A plastic cover closes the encoder's room on a servo motor's rear face, and this part seals the flat gap of 0.8 mm between them against water jets and oil mist at up to 106 °C. Seen from the shaft's axis, the cover is 78.3 mm square, with its corners cut back to 25.15 from each centre line at a radius of 7.35. Its hollow is 69 across, with a bay 30.6 wide reaching out to 36.65 at each side. Metal ears inside reach 33.5 from the axis, and an earth screw's lock washer, 0.4 thick on the motor's face, reaches 33.8. Stops of 5.6 diameter cross the gap at (21.5, 35), and screw heads of 7 diameter at (35, 21.5), each with its quarter turns. 20,000 are needed a year.

The gap is flat and its height is fixed by stops, so a sheet gasket does the job. It is 1 mm NBR, cut with a steel-rule die, and the 0.8 mm gap squeezes it by 20%. NBR stands oil and is cheap, but 106 °C is about its limit, so its life there needs a test.

The outline follows the cover's. The bore is 68 mm, which clears the metal ears by 0.5 mm and the lock washer by 0.2 mm. The rubber may touch the washer, but the cover presses it only from 34.5 mm outward, so the washer is not caught under the seal. Stops and screw heads pass through eight notches, 7.8 mm wide, that run out through the edge. Round holes of that width would break out by 0.25 mm where the corners are cut back, and leave a loose strip of only 0.25 mm at the outer edge, which would tear. Between the notches and the cover's hollow at least 2.3 mm of rubber is pressed, so the sealing line runs unbroken within all eight screws.

CAD program (CadQuery, mm):

```python
"""Cover gasket."""

import cadquery as cq


class F80:
    """The 80 frame: 2.4 N m at 3,000 rpm, 220 V, 4.5 A; 12 slots, 10 poles."""

    side = 80
    recess, recess_r = 26, 6.5  # the four corners, cut back for the mounting screws
    screw_at = (35, 21.5)  # one of four body screws; the cover's screws mirror them


GASKET = 1
COVER_SIDE = 78.3
SCALLOP_W = 8.6
GASKET_BORE = 68


def notches(at, width):
    """Eight slots, each from a screw out through the nearer face."""
    x, y = at
    along, across = 2 * (x + width), 2 * y
    return (
        cq.Workplane("XY")
        .rarray(along, across, 2, 2)
        .slot2D(3 * width, width)
        .extrude(GASKET)
        .union(
            cq.Workplane("XY")
            .rarray(across, along, 2, 2)
            .slot2D(3 * width, width, 90)
            .extrude(GASKET)
        )
    )


def outline_80(side):
    """The section of the 80 frame, where it is that wide."""
    f, inset = F80, (F80.side - side) / 2
    recess = f.recess - inset
    return (
        cq.Workplane("XY")
        .rect(side, 2 * recess)
        .extrude(GASKET)
        .union(cq.Workplane("XY").rect(2 * recess, side).extrude(GASKET))
        .edges("|Z")
        .filter(lambda e: max(abs(e.Center().x), abs(e.Center().y)) < recess + 1)
        .fillet(f.recess_r + inset)
    )


gasket = (
    outline_80(COVER_SIDE)
    .cut(notches(F80.screw_at, SCALLOP_W - 0.8))
    .cut(cq.Workplane("XY").circle(GASKET_BORE / 2).extrude(GASKET))
)

result = gasket
```
